- Pushes a breaker's contact mechanism closed when the handle turns.
- Datum: the hole in the handle, at OFF. The second hole, in a pawl, is 17.5 mm away.
- Both holes are 1.5 mm wide, parallel, and open in one plane. The pawl's is blind, 1.9 mm deep.
- A fixed wall lies 2.1 mm from that plane, so the piece has to run between the two.
- At OFF the front wall's rounded corner comes close: radius 5.4 mm, its centre 3.4 mm along the line between the holes and 5.8 mm in front of it. It comes closest some 10 degrees into the handle's turn, with its centre 2.9 mm along and 5.75 mm in front.
- Carries up to 30 N in compression and turns in both holes at each operation.
- Dry air, some arc gas.
- 400,000 pieces a year.

Two short pivots and a strut can be a single bent wire. I use hard-drawn stainless steel, 1.4 mm thick, which turns in the 1.5 mm holes and fits the 2.1 mm gap.

Both ends turn the same way. Their tips reach 1.8 mm into the holes, 0.1 mm short of the blind one's floor.

A straight wire would cut into the front wall's corner at OFF: 5.8 - 0.7 - 5.4 = -0.3 mm. I kink the middle 1.8 mm away from the wall, which clears the corner by about 0.2 mm at OFF. Some 10 degrees into the turn the gap is least: 0.98 x 5.75 + 0.20 x 2.9 - 0.7 - 5.4 = 0.1 mm. The wire still clears, but with little to spare.

The kink and the offset to the holes bend the wire. 30 N acts about 1.8 mm off in one direction and 2.2 mm in the other: 85 N mm over 0.27 mm³ is about 320 MPa, which hard-drawn wire bears.

CAD program (build123d, mm):

```python
"""Link."""

from build123d import *

HUB = (62.5, -9.5)
PIVOT = (49, 12)
OPEN = 19
LINK_PIN = (9.2, -0.4)
CRANK = 5.6
CRANK_ANGLE = 77
LINK_D = 1.4
LINK_R = 1.4
LINK_LEG = 3.1
LINK_KINK = 1.8
OFF = -40


def turned(point, angle):
    return Vector(point).rotate(Axis.Z, angle)


def crank_pin(swing):
    return Vector(HUB) + turned((CRANK, 0), CRANK_ANGLE + OFF + swing)


def on_carrier(point):
    return Vector(PIVOT) + turned(point, -OPEN)


LINK = on_carrier(LINK_PIN) - crank_pin(0)


def link_path():
    """Kinked to pass behind the front wall."""
    with BuildLine() as path:
        FilletPolyline((0, 0, LINK_LEG), (0, 0, 0), (LINK.length / 2, LINK_KINK, 0), (LINK.length, 0, 0), (LINK.length, 0, LINK_LEG), radius=LINK_R)
    return path.wire()


path = link_path()
d = LINK_D

with BuildPart() as part:
    with BuildSketch(Plane(path @ 0, z_dir=path % 0)):
        Circle(d / 2)
    sweep(path=path)

result = part.part
```
